An optical encoder at a motor's shaft end needs a body to hold its spindle, lamp and circuit board in line. Behind the body's front plane, two bearings 18 mm across lie from 2 to 11.5 mm, a 30 mm glass disc from 14 to 15 mm, and a 43 mm board at 17 mm, with three M2 screws on an 18.6 mm radius and two 2.5 mm pins on 19 mm. The lamp, a 4.7 mm can with a 5.4 mm flange, shines rearward at 13.3 mm radius, through the disc onto a mask and detector on the board, and its leads leave sideways. A thin flexible sheet lies on the front plane, is fixed by M2 screws at (13, -12.5) and (-13, 12.5), and must flex freely elsewhere. The cover leaves 55 mm of diameter, but three M3 screws that hold the sheet's rim go in past the body, and their heads leave only 44.5 mm. It runs at about 100 °C; 6,000 a year.

The disc, mask and lamp must line up to small fractions of a millimetre, so the bearing seat is turned from 6061 bar, and the holes for the board's pins and for the lamp are placed from its axis. The seat is 18.02 mm, a slide fit, as the outer rings are bonded in. A lip 16.5 mm across keeps them from coming out in front. The room behind is 33 mm wide and clears the disc by 1.5 mm all round.

The front is milled down by 1 mm except for two 5 mm pads. The sheet touches only those, and the rest of it can bend.

The lamp enters from the front into a stepped hole whose shoulder stops its flange 7.5 mm in, which sets the lens close under the disc. A 2.8 mm cross hole lets its leads out. Press holes for two pins place the board, and so the detector over the tracks; the M2 screws only clamp.

The model, in build123d:

```python
"""Encoder body."""

from math import cos, radians, sin, tan
from build123d import *

LEAD_IN = 0.5
PRESS = 0.02                                           # the grip of the pins
PITCH = {2: 0.4, 3: 0.5, 4: 0.7, 5: 0.8, 6: 1}
BEARINGS = {6205: (25, 52, 15, 33.6), 6204: (20, 47, 14, 28.6), 6701: (12, 18, 4, 13.9)}      # bore, outside, width, inner ring
TETHER_CORNER = (13, 18)
ENCODER_PADS, ENCODER_PAD_D, ENCODER_PAD_H = [(way * TETHER_CORNER[0], -way * 12.5) for way in (1, -1)], 5, 1      # the body stands on them, clear of the rest of the flexible sheet
ENCODER_D, ENCODER_L, ENCODER_ROOM_D, ENCODER_LIP = 43, 17, 33, (16.5, ENCODER_PAD_H + 1)
PRELOAD_WAVE = (15.5, 17.8, 0.2, 1.5)                  # between the outer rings; it presses with 10 N
PRELOAD_SPACER = (12.05, 14, PRELOAD_WAVE[3])          # between the inner rings
ENCODER_FLOOR = ENCODER_LIP[1] + 2 * BEARINGS[6701][2] + PRELOAD_SPACER[2]
ENCODER_SCREW_R, ENCODER_ANGLES, ENCODER_THREAD, ENCODER_DRILL = 18.6, (105, 225, 345), 5.5, 6.5
BOARD_PIN = (2.5, 6)
BOARD_PIN_R = 19
BOARD_PIN_ANGLES = (10, 180)
BOARD_PIN_DEPTH = 4
TRACK_R, TRACK_ANGLE, LAMP_Z, LAMP_LEAD_Z = 13.3, 285, 7.5, 3.8
LAMP_CAN = (4.7, 4.5)
LAMP_FLANGE = (5.4, 1)
LAMP_PLAY = 0.1
LAMP_LEAD_D = 2.8


def polar(r, angle):
    return r * cos(radians(angle)), r * sin(radians(angle))


def circle_of(r, angles):
    return [polar(r, angle) for angle in angles]


def lean(depth, angle):
    return depth * tan(radians(angle))


def bore(d, mouth, floor, size=LEAD_IN, angle=45):
    """Radius and height along a bore with a lead-in."""
    way = 1 if floor > mouth else -1
    return [(d / 2 + lean(size, angle), mouth), (d / 2, mouth + way * size), (d / 2, floor)]


ENCODER_INSIDE = [(ENCODER_ROOM_D / 2, ENCODER_L), (ENCODER_ROOM_D / 2, ENCODER_FLOOR), *bore(BEARINGS[6701][1] + 0.02, ENCODER_FLOOR, ENCODER_LIP[1]),
                  (ENCODER_LIP[0] / 2, ENCODER_LIP[1]), (ENCODER_LIP[0] / 2, 0)]


def profile(*points):
    """A closed half section through the z axis."""
    with BuildSketch(Plane.XZ) as sketch:
        Polygon(*points, align=None)
    return sketch.sketch


def hole(d, depth, thread=None, mouth=0.0, point=True):
    """A drilled hole from z = 0 downward; with thread, it is tapped d to that depth."""
    core = (d - PITCH[d]) / 2 if thread and thread < depth else d / 2
    with BuildPart() as tool:
        revolve(profile((0, 1), (d / 2 + mouth, 1), (d / 2 + mouth, 0), *([(d / 2, -mouth)] if mouth else []),
                        *([(d / 2, -thread), (core, -thread)] if core < d / 2 else []), (core, -depth), (0, -depth - point * lean(core, 20))), Axis.Z)
    return tool.part


def from_rear(points, z):
    return Locations(*[Pos(x, y, z) for x, y in points])


def from_front(points, z):
    return Locations(*[Pos(x, y, z) * Rot(180, 0, 0) for x, y in points])


with BuildPart() as body:
    revolve(profile(*ENCODER_INSIDE[:-1], (ENCODER_LIP[0] / 2, ENCODER_PAD_H), (ENCODER_D / 2, ENCODER_PAD_H), (ENCODER_D / 2, ENCODER_L)), Axis.Z)
    with BuildSketch(), Locations(*ENCODER_PADS):
        Circle(ENCODER_PAD_D / 2)
    extrude(amount=ENCODER_PAD_H)
    for face, points, z in ((from_front, ENCODER_PADS, 0), (from_rear, circle_of(ENCODER_SCREW_R, ENCODER_ANGLES), ENCODER_L)):
        with face(points, z):
            add(hole(2, ENCODER_DRILL, ENCODER_THREAD), mode=Mode.SUBTRACT)
    with from_rear(circle_of(BOARD_PIN_R, BOARD_PIN_ANGLES), ENCODER_L):
        add(hole(BOARD_PIN[0] - PRESS, BOARD_PIN_DEPTH + 1), mode=Mode.SUBTRACT)
    # the lamp's seat, and the way out for its leads
    with from_front([polar(TRACK_R, TRACK_ANGLE)], 0):
        CounterBoreHole((LAMP_CAN[0] + LAMP_PLAY) / 2, (LAMP_FLANGE[0] + LAMP_PLAY) / 2, LAMP_Z)
    with Locations(Rot(0, 0, TRACK_ANGLE) * Pos(ENCODER_D / 2, 0, LAMP_LEAD_Z) * Rot(0, 90, 0)):
        add(hole(LAMP_LEAD_D, ENCODER_D / 2 - TRACK_R - 0.5), mode=Mode.SUBTRACT)

result = body.part
```
